This part, fixed inside a charger's door, guides the end of a stay bar and stops the door at 110°.
- Datum: the hinge axis, door shut; x toward the free edge, y into the box.
- The bar, 320 mm between centres, turns on a fixed pivot at x 150.5, y 35.5. A 6 mm pin hangs from its other end, at x 469.9, y 16 when shut.
- The door's inner skin is at y -6.
- Below the bar's underside: the pin's 10 mm head at 9 mm, a door stiffener at 27 mm. The door's seal begins 0.25 mm above that underside, and at x 508.
- The pin must stay captive. It is put up through this part from below, and only then welded into the bar.
- At the stop the bar pulls with 175 N.
- Make 2,000 a year; indoors of the seal, -40 to +60 °C.

As the door swings, the pin travels about 255 mm along it, so it needs a long slot. I fold an angle from 1.5 mm DC01: a shelf 33 mm deep carries the slot, and an 18 mm flange turns down against the skin, clear of seal and stiffener, for welding.

The slot runs parallel to the skin, 22 mm from it, and is 6.4 mm wide for the 6 mm pin. The pin's 10 mm head can't pass, so it stays captive. The shelf lies 1.5 mm under the bar and 6 mm over the head.

With the door at 110°, the pin is 214 mm along the door from the hinge axis, and there the slot ends. The end bears 175 / (6 x 1.5) = 19 MPa, with 12 mm of sheet behind it. At the other end the slot runs nearly 3 mm past the shut position, so the seal and locks decide where the door closes.

Laser cutting places the stop without a tool of its own.

The model, in OpenSCAD:

```openscad
// Stay rail. The stay's pin is captive in the slot, whose end stops the open door.
// x and y count from the bar's pivot, door shut, which is at x 150.5, y 35.5 from the hinge axis;
// z = 0 is the shelf's top, 1.5 mm under the bar, and z points up.

$fn = 96;
eps = 0.01;

SHEET = 1.5;
BOX_W = 540;
WALL_X = BOX_W / 2 - SHEET;
DOOR_SWING = 110;
KNUCKLE_D = 12;
HINGE_X = -WALL_X + KNUCKLE_D / 2;
HINGE_Y = SHEET + KNUCKLE_D / 2;
KEEPER_PIN_D = 6;
STAY_AT = [-112, 43];
STAY_L = 320;
STAY_ANGLE = -3.5;

skin = SHEET - STAY_AT[1];
slot = KEEPER_PIN_D + 0.4;
shut = STAY_L * cos(STAY_ANGLE);
y = STAY_L * sin(STAY_ANGLE);
pivot = STAY_AT - [HINGE_X, HINGE_Y];
// the pivot, seen from the open door
swung = [
    pivot[0] * cos(DOOR_SWING) - pivot[1] * sin(DOOR_SWING),
    pivot[0] * sin(DOOR_SWING) + pivot[1] * cos(DOOR_SWING)
] - pivot;
first = swung[0] + sqrt(pow(STAY_L, 2) - pow(swung[1] - y, 2)) + (slot - KEEPER_PIN_D) / 2;
last = round(shut) + 3;
start = round(first) - 15;
end = last + 12;

// The area under one face of the folded strip, rounded by r at the bend.
module under_fold(inset, r, over = 0) {
    left = skin + inset;
    right = y + 11 + over;
    bottom = -18 - over;
    hull() {
        translate([left + r, -inset - r]) circle(r);
        polygon([[left, bottom], [right, bottom], [right, -inset]]);
    }
}

// The section of the folded strip; the inside radius is one thickness.
module bent() {
    difference() {
        under_fold(0, 2 * SHEET);
        under_fold(SHEET, SHEET, eps);
    }
}

difference() {
    translate([start, 0, 0])
        rotate([90, 0, 90])
            linear_extrude(end - start) bent();

    translate([0, 0, -SHEET - eps])
        linear_extrude(SHEET + 2 * eps)
            hull()
                for (x = [first, last])
                    translate([x, y]) circle(d = slot);
}
```
